- Carries one arm of a six-armed spraying drone from the centre frame to a folding joint.
- Distances are from the drone's centre, along the arm.
- Root: clamps of 40 mm bore and 16 mm length at 56 and at 98 or 140 mm. A 4 mm dowel enters from above and from below at 56.
- Joint: its liner, 40.1 mm in bore, covers the tube to 362 mm. 4 mm rivets enter at 353 from the top and both sides, and at 338 from the top; an M4 bolt crosses level at 338. The straight outer arm butts on the tube's end, and a rubber grip, 36.8 mm across, seals the bore there.
- The rotor lifts with 147 N at 863 mm.
- A 10 mm loom runs inside, and its 21 x 10 mm plug must pass below the cross bolt.
- At most 120 g. Wet surroundings.
- The works doesn't cut carbon fibre. 1,800 a year.

The clamps fix the outside at 40 mm, which leaves wall and material. Carbon is out. With a 2 mm wall the 315 mm tube weighs about 200 g in aluminium and 100 g in phenolic laminate, so at that wall only laminate keeps to 120 g. But the wall is free too: in aluminium 1 mm is enough, at 104 g.

The worst moment is at the edge of a clamp at 98 mm: 147 N x 0.757 m = 111 N m, or 51 MPa. A 1.5 mm wall would raise that to 66 MPa. I want the reserve, because laminate is also soft; the tube needs a proof load. How soft: at E = 7 GPa this tube alone lets the rotor rise about 46 mm and tilt by 4 degrees at full thrust. A 1 mm wall in 6061-T6 is five times as stiff, which leaves 9 mm, and bears 95 MPa against a yield point of 240 MPa. So the tube as drawn is the wrong choice: before it is made, it must change to 40 x 1 mm in anodised 6061-T6. The rubber grip then grows to 38.8 mm, and the rivet at 338 grips 8 mm instead of 9. That is too little for its 4 x 16 rivet, which starts at 8.5 mm, so it takes the 4 x 12 of the three at 353; that one holds 6.5 to 8.5 mm, and so also suits those three, which then grip 7 mm.

The 36 mm bore lets the plug by under the cross bolt. The tube starts at 47 mm, 1 mm past the first clamp's inner face, where neighbouring arms still clear each other by 12 mm.

It is sawn from stock. One jig drills the dowel holes at 4.1 together with the joint's holes, so that the joint's fold plane follows from the root.

The part in build123d (millimetres):

```python
"""Inner tube. x runs outward along the arm from the joint's pivot, which is 378 mm from the drone's centre; z is up. CARBON_WALL is the tube's wall, though it isn't carbon."""

import math
from build123d import *

HINGE_R = 378
TUBE_D, CARBON_WALL = 40, 2
M4_CLEAR = 4.5
RIVET_HOLE = 4.1
PEG_HOLE = 4.1
CLAMP_R = 56
TUBE_START_R = 47
TUBE_END_X = -16
RING_D = 54
SOCKET_D = 52
RING_HOLES_X = -40
SOCKET_RIVET_X = -25


def polar(r, angle):
    return r * math.cos(math.radians(angle)), r * math.sin(math.radians(angle))


def rod(start, way, d, length):
    return Solid.make_cylinder(d / 2, length, Plane(start, z_dir=way))


def drill(holes):
    """Cuts jig-drilled holes: (place, way, diameter, depth)."""
    add([rod(Vector(at) - Vector(way), way, d, depth + 2) for at, way, d, depth in holes], mode=Mode.SUBTRACT)


def round_the_arm(x, angle, r):
    """A point on a tube along x, and the way into the tube there; angle 90 is the top."""
    y, z = polar(1, angle)
    return (x, r * y, r * z), (0, -y, -z)


INNER_L = HINGE_R + TUBE_END_X - TUBE_START_R
RIVET_ANGLES = (0, 90, 180)
SOCKET_RIVETS = [round_the_arm(SOCKET_RIVET_X, a, SOCKET_D / 2) for a in RIVET_ANGLES]
RING_RIVET = round_the_arm(RING_HOLES_X, 90, RING_D / 2)
RING_BOLT = round_the_arm(RING_HOLES_X, 0, RING_D / 2)
INNER_TUBE_HOLES = [*((*place, RIVET_HOLE, 12) for place in (*SOCKET_RIVETS, RING_RIVET)), (*RING_BOLT, M4_CLEAR, RING_D)]
ROOT_HOLE = (*round_the_arm(CLAMP_R - HINGE_R, 90, TUBE_D / 2), PEG_HOLE, TUBE_D)
d = TUBE_D
wall = CARBON_WALL
start = TUBE_END_X - INNER_L
end = TUBE_END_X
holes = [*INNER_TUBE_HOLES, ROOT_HOLE]

with BuildPart() as part:
    with BuildSketch(Plane.YZ.offset(start)):
        Circle(d / 2)
        Circle(d / 2 - wall, mode=Mode.SUBTRACT)
    extrude(amount=end - start)
    if holes:
        drill(holes)

result = part.part
```
